Please design the moving rod of an oil-filled shock absorber for a model truck. Four go into each truck, 80,000 a year.

Measure from the underside of the piston pack, downwards. The pack is 3.5 mm thick, has a 2.6 mm hole and sits on the rod's upper end; allow 2.75 mm above it for whatever holds it. With the truck at rest, a 3.1 mm guide bore runs from 12 to 14.6 mm, two O-rings of 3 mm bore lie between 14.6 and 19 mm, and a cap ends at 21 mm. A plastic rod end begins at 43 mm and has room for 10 mm of rod.

The rod moves 14 mm up and 12 mm down from rest. Push and pull reach 125 N. Water and grit reach the lower half, and the seals must stay tight in oil.

The O-rings and guide fix the rod at 3 mm. At 125 N even its thinnest section, an M2.5 thread at the upper end, sees only 125 / 3.4 = 37 MPa, so rust and surface decide the material: stainless steel 304, ground where it runs in the seals.

The upper end steps down to a 2.5 mm stud, 7 mm long. The shoulder carries the piston pack, and an M2.5 lock nut holds it. Pack and nut take 6.25 mm, so the nut is fully engaged.

Below the shoulder the rod is 50 mm long. Its last 8 mm have an M3 thread, of which 7 mm go into the rod end, 6 mm of them at full depth. The thread starts 42 mm down. At full upward travel it comes to 28 mm, still 7 mm below the cap, so in use it never runs through the seals. It passes them once, at assembly, where a sharp 3 mm end could cut their 3 mm bores. A chamfer 0.5 mm deep and 1 mm long therefore narrows the lower end to 2 mm. The O-rings go over the oiled thread before they are pushed into their seat.

At 80,000 a year I cut ground 3 mm bar to length, turn both ends down on an automatic lathe and roll both threads. Heading doesn't suit this rod: it thickens the end of a wire, and here both ends must be thinner than the middle before rolling, with a square shoulder for the pack. Only the ends are turned, so little bar is wasted.

CAD program (CadQuery, mm):

```python
"""Shock shaft. Z = 0 is the underside of the piston pack and Z points up, so depths below it are negative.

BORE_END and PERCH_SEAT are measured down from the eye at the top of the shock absorber.
"""

import cadquery as cq

DROOP = 12
BORE_END = 50
PERCH_SEAT = 79

PISTON_Z = BORE_END - 1 - DROOP
ROD_END_Z = PERCH_SEAT + 1
# The chamfer at the lower end leads the rod into the O-rings
SHOCK_SHAFT = [(1, PISTON_Z - ROD_END_Z - 7), (1.5, PISTON_Z - ROD_END_Z - 6), (1.5, 0), (1.25, 0), (1.25, 7)]

result = (
    cq.Workplane("XZ")
    .polyline([(0, SHOCK_SHAFT[0][1]), *SHOCK_SHAFT, (0, SHOCK_SHAFT[-1][1])])
    .close()
    .revolve(360, (0, 0, 0), (0, 1, 0))
)
```
